The back of a robot's tilting head has openings for a camera and two lamps. This part closes them and shelters their cables. Sizes in mm: x from the middle, y up from the tilt axis, depth behind the head's back face.

- The openings lie within x ±15.5 and y 9 to 47; the cables need a depth of 9.5.
- M3 threads in the head at x ±19, y 27.5.
- A brush motor begins at y 48.5. Its two leads enter at x 0, y 41, through a grommet for a 6 hole in a 1.5 panel.
- Five leads leave at the lower edge in a rubber block 12 wide and 9 high. It should be squeezed to 8; the head's seat takes 4.
- At the end of the tilt, two fixed ramps meet this part at depth 12, outside x ±19.5, y 28 to 36, with 390 N in all.
- 100 a year.

This cover is also a hard stop, which rules out thin sheet. It is milled from 6061 bar, 46 x 41 x 12, with side walls 8 mm thick. The ramps land on these walls, partly over the screws. Their heads lie in counterbores 3.5 deep, 0.5 below the surface that the ramps meet.

The room inside is 30 wide and 10.5 deep, enough for the cables. It leaves a 1.5 mm back, which is what the grommet fits. The cover reaches from y 7 to 48, past all the openings and 0.5 short of the brush motor.

The lower wall is 4 thick, with a notch 12 wide and 4 high. Together with the head's seat it closes on the rubber block at 8 mm, so the two cover screws also clamp the leads. The finish is blue anodising.

The part in CadQuery (millimetres):

```python
"""Head cover. It is open at z = 0, where it lies on the head's back. The origin is at the brief's y 27.5, and y runs down the head, toward the lower edge."""

import cadquery as cq

UP = (True, True, False)
CLEAR = {3: 3.4, 4: 4.5, 8: 8.2}  # clearance holes
COVER_W, COVER_FROM, COVER_TO, COVER_H, COVER_WALL, COVER_R = 46, 7, 48, 12, 1.5, 3
COVER_Y, COVER_L = (COVER_FROM + COVER_TO) / 2, COVER_TO - COVER_FROM
COVER_SILL = 4  # its lower wall, which squeezes the lead grip
COVER_ROOM, COVER_ROOM_Y = (30, COVER_L - COVER_WALL - COVER_SILL, 3.5), (COVER_WALL - COVER_SILL) / 2
COVER_SCREW_X, COVER_CBORE = 19, (6, 3.5)
GROMMET_AT = 41
GROMMET_HOLE = 6
GROMMET_Y = COVER_Y - GROMMET_AT
GRIP_W = 12
GRIP_SEAT = 4

room_w, room_l, room_r = COVER_ROOM
room = (
    cq.Workplane("XY")
    .box(room_w, room_l, COVER_H - COVER_WALL, centered=UP)
    .edges("|Z")
    .fillet(room_r)
    .translate((0, COVER_ROOM_Y, 0))
)

# seat of the lead grip
seat = (
    cq.Workplane("XY")
    .box(GRIP_W, 3 * COVER_SILL, GRIP_SEAT, centered=UP)
    .translate((0, COVER_L / 2, 0))
)

cover = (
    cq.Workplane("XY")
    .box(COVER_W, COVER_L, COVER_H, centered=UP)
    .edges("|Z")
    .fillet(COVER_R)
    .cut(room)
    .cut(seat)
    .faces(">Z")
    .workplane(origin=(0, 0, COVER_H))
    .pushPoints([(0, GROMMET_Y)])
    .hole(GROMMET_HOLE)
    .pushPoints([(-COVER_SCREW_X, 0), (COVER_SCREW_X, 0)])
    .cboreHole(CLEAR[3], *COVER_CBORE)
)

result = cover
```
